Design a propeller for a small ducted quadcopter that weighs 29 g and lifts on four rotors. This one turns anticlockwise seen from above; each craft has two, so 40,000 are needed a year.

Heights are from the motor's top face.

- Shaft: plain, 0.8 mm, standing 5 mm high. No other hold is available.
- Tip diameter: 31 mm.
- Duct: radius 16.07 mm at height 1.1, opening to 18.1 mm at height 4.4. Tips must lie inside it.
- Duty: 8 g of thrust at about 27,000 rpm; 14 g and 0.8 mN m at 36,000 rpm; up to 40,000 rpm on a fresh battery.
- Owners pull it off with a thin fork, which needs a 0.7 mm gap above the motor.
- It strikes walls and furniture, and must bend before it breaks.

Strikes call for a tough plastic, so it is moulded in nylon. Four blades share the thrust in the fixed 31 mm disc. Their pitch falls from about 35° at 6.5 mm radius to about 18° at the tip, where the blade moves fastest.

Blades taper from 0.7 to 0.5 mm thick, with 0.22 mm edges. At 40,000 rpm a blade of about 0.04 g centred at 9 mm pulls 0.00004 x 0.009 x 4,190² = 6 N; over some 3.5 mm² of root that is under 2 MPa.

The bore has three flats round a 0.75 mm circle, so each crushes slightly on the 0.8 mm shaft. At 40,000 rpm the torque is 0.8 x (40 / 36)² = 1.0 mN m, which asks them for 1.0 / 0.4 = 2.5 N of grip; this needs testing. The bore is blind and 4.3 mm deep: the shaft bottoms and leaves the 0.7 mm gap for the fork.

The 7 mm hub is cored to a 0.7 mm wall, which saves mass and avoids most of the thick lump that would sink. A solid plug 2.6 mm across and 2.3 mm thick stays between the bore and the crown, and can still sink or hold a void; the mould should feed the nylon in at the crown's dimple, to pack it.

The model, in build123d:

```python
"""Propeller CCW. z = 0 is the hub's underside, 0.7 mm above the motor's top face; MOTOR_SEAT and PROP_Z are heights above the ground under the craft."""

import functools
import math
from build123d import *

DRAFT = 1
MOTOR_SEAT = 2.3
PROP_D, PROP_Z, BLADES = 31, 18, 4  # a puller's fork passes between hub and motor
HUB_D, HUB_SHOULDER, HUB_HEIGHT, HUB_WALL, HUB_FLAT = 7, 4.4, 6.8, 0.7, 0.7
DIMPLE_D, DIMPLE_DEPTH = 0.9, 0.2  # in the hub's crown
HUB_BOSS_D, PROP_BORE, PROP_BORE_RELIEF = 2.4, 0.75, 0.9  # three crush flats, 0.05 tight on the 0.8 mm shaft
BLADE_EDGE, BLADE_NOSE, BLADE_TAIL = 0.22, 0.6, 1.2  # thickness of the edges, and the lengths over which nose and tail run out to them
BLADE_CREST = 0.4  # share of the chord at which the camber is greatest
BLADE_ROWS = [  # radius; leading edge y, z; trailing edge y, z; camber; thickness
    (2.0, 1.8, 4.1, -1.5, 0.3, 0.3, 0.7),
    (4.2, 3.1, 4.3, -1.7, 0.3, 0.5, 0.65),
    (6.5, 3.6, 4.2, -1.8, 0.4, 0.5, 0.6),
    (9.5, 3.3, 3.6, -1.8, 0.7, 0.4, 0.55),
    (12.5, 2.6, 2.9, -1.7, 1.0, 0.25, 0.5),
    (15.8, 1.7, 2.2, -1.6, 1.2, 0.15, 0.5),
]
MOTOR_LENGTH = 15
SHAFT_FREE = 5
PROP_BORE_DEPTH = MOTOR_SEAT + MOTOR_LENGTH + SHAFT_FREE - PROP_Z  # the shaft bottoms in the hub, which keeps the hub off the can
BASE = (Align.CENTER, Align.CENTER, Align.MIN)
HANGING = (Align.CENTER, Align.CENTER, Align.MAX)


def lean(height, angle=DRAFT):
    return height * math.tan(math.radians(angle))


def camber_line(lead_y, lead_z, trail_y, trail_z, camber):
    """A blade's leading edge, crest and trailing edge."""
    lead, trail = Vector(lead_y, lead_z), Vector(trail_y, trail_z)
    return lead, lead + (trail - lead) * BLADE_CREST + Vector(0, camber), trail


def blade_section(x, lead_y, lead_z, trail_y, trail_z, camber, thick):
    """A thin cambered aerofoil with a rounded nose and a fine tail."""
    line = Edge.make_spline(camber_line(lead_y, lead_z, trail_y, trail_z, camber))
    stations = [(0, BLADE_EDGE), (BLADE_NOSE / line.length, thick), (BLADE_CREST, thick), (1 - BLADE_TAIL / line.length, thick), (1, BLADE_EDGE)]
    back, face = ([line @ t + Vector(0, side * wall / 2 / abs((line % t).X)) for t, wall in stations] for side in (1, -1))
    with BuildSketch(Plane.YZ.offset(x), mode=Mode.PRIVATE) as section:
        with BuildLine():
            for nose, *middle, tail in (back, face):
                flank = Spline(*middle)
                TangentArc(middle[0], nose, tangent=-(flank % 0))
                TangentArc(middle[-1], tail, tangent=flank % 1)
            Line(back[0], face[0])
            Line(back[-1], face[-1])
        make_face()
    return section.sketch


@functools.cache
def hub_room():
    """The cored underside of the hub and the shaft's blind bore."""
    inside, boss, roof = HUB_D / 2 - HUB_WALL, HUB_BOSS_D / 2, HUB_HEIGHT - HUB_WALL - 0.3
    with BuildPart() as room:
        with BuildSketch(Plane.XZ):
            with BuildLine():
                Polyline((boss + lean(roof), roof), (boss, 0), (inside, 0), (inside - lean(HUB_SHOULDER), HUB_SHOULDER))
                TangentArc((inside - lean(HUB_SHOULDER), HUB_SHOULDER), (boss + lean(roof), roof), tangent=(-lean(1), 1))
            make_face()
            Polygon((0, 0), (PROP_BORE / 2 + 0.3, 0), (PROP_BORE / 2 - 0.05, 0.4), (0, 0.4), align=None)
        revolve(axis=Axis.Z)
        with BuildSketch():
            Circle(PROP_BORE_RELIEF / 2)
            RegularPolygon(PROP_BORE / 2, 3, major_radius=False, mode=Mode.INTERSECT)
        extrude(amount=PROP_BORE_DEPTH)
    return room.part


@functools.cache
def make_propeller_ccw():
    with BuildPart() as blade:
        loft([blade_section(*row) for row in BLADE_ROWS])
        Cylinder(PROP_D / 2, HUB_HEIGHT, align=BASE, mode=Mode.INTERSECT)
    with BuildPart() as propeller:
        with BuildSketch(Plane.XZ):
            with BuildLine():
                shoulder = (HUB_D / 2 - lean(HUB_SHOULDER, 0.6), HUB_SHOULDER)
                Polyline((HUB_FLAT, HUB_HEIGHT), (0, HUB_HEIGHT), (0, 0), (HUB_D / 2, 0), shoulder)
                Spline(shoulder, (HUB_FLAT, HUB_HEIGHT), tangents=((-lean(1), 1), (-1, 0.1)))
            make_face()
        revolve(axis=Axis.Z)
        with PolarLocations(0, BLADES):
            add(blade.part)
        add(hub_room(), mode=Mode.SUBTRACT)
        with Locations((0, 0, HUB_HEIGHT)):
            Cone(DIMPLE_D / 2 - DIMPLE_DEPTH, DIMPLE_D / 2, DIMPLE_DEPTH, align=HANGING, mode=Mode.SUBTRACT)
    return propeller.part


result = make_propeller_ccw()
```
